Oil has to get from a steel pipe running along a lift cylinder into the cylinder's side. There are two such places on each of two cylinders, so 240 pieces a year.

Datum: the centre of the port on the tube's outer surface. The tube is 73 outside, and the port is an 8 mm radial hole. The pipe is 12 outside and 8 inside, weldable steel. It runs parallel to the tube, its axis 17 off the surface, and ends 6 along from the port's axis. At the lower place a collar is later pushed up the tube on the other side, to 23 from the port's axis.

Pressure reaches 60 bar, at about 8 l/min. The joint must be oil-tight for good, since nobody can reach it once the collar is on. The tube is honed afterwards. Outside there is wet concrete and hosing.

Threads would give each port two more places to leak, so this is a weld-on block. It is laser-cut from 20 mm S235 plate, and the laser cuts the 36.5 mm radius saddle in the same pass, so the block sits on the tube without machining and can be welded all round.

It stands 28 off the tube and is 22 wide. A 10 mm hole drilled in from the saddle, a little wider than the port to forgive a small misplacement, meets an 8 mm hole coming down the pipe's axis. A 12.2 mm socket, 4 deep, holds the pipe's end for its weld. About 5 mm of steel remains beside the socket, where 60 bar causes only a few MPa.

At 20 high it ends 10 from the port's axis, which leaves 13 to the collar. One shape serves all four places, turned over at the far end.

CAD program (OpenSCAD, mm):

```openscad
// Pipe elbow.

$fn = 96;

BARREL_D = 73;
PIPE_D = 12;
PIPE_OFF = 17;
PIPE_SOCKET = 4;
ELBOW = 20;
ELBOW_W = 22;
ELBOW_DEEP = 28;
DOWN = [180, 0, 0];
RIGHT = [0, -90, 0];
eps = 0.01;

module bore(d, at, way, depth) {
    translate(at) rotate(way)
        translate([0, 0, -eps]) cylinder(d = d, h = depth + eps);
}

// A blind hole with the drill's point.
module drilled(d, at, way, depth) {
    translate(at) rotate(way)
        rotate_extrude()
            polygon([[0, -eps], [d / 2, -eps], [d / 2, depth], [0, depth + 0.3 * d]]);
}

// Saddled to the barrel, and welded oil-tight all round before the collars go on.
module pipe_elbow() {
    difference() {
        linear_extrude(height = ELBOW, center = true)
            difference() {
                translate([-ELBOW_DEEP, -ELBOW_W / 2])
                    square([ELBOW_DEEP + BARREL_D / 4, ELBOW_W]);
                translate([BARREL_D / 2, 0]) circle(d = BARREL_D, $fn = 360);
            }
        drilled(10, [1, 0, 0], RIGHT, PIPE_OFF + 6);
        bore(8, [-PIPE_OFF, 0, ELBOW / 2], DOWN, ELBOW / 2);
        drilled(PIPE_D + 0.2, [-PIPE_OFF, 0, ELBOW / 2], DOWN, PIPE_SOCKET);
    }
}

pipe_elbow();
```
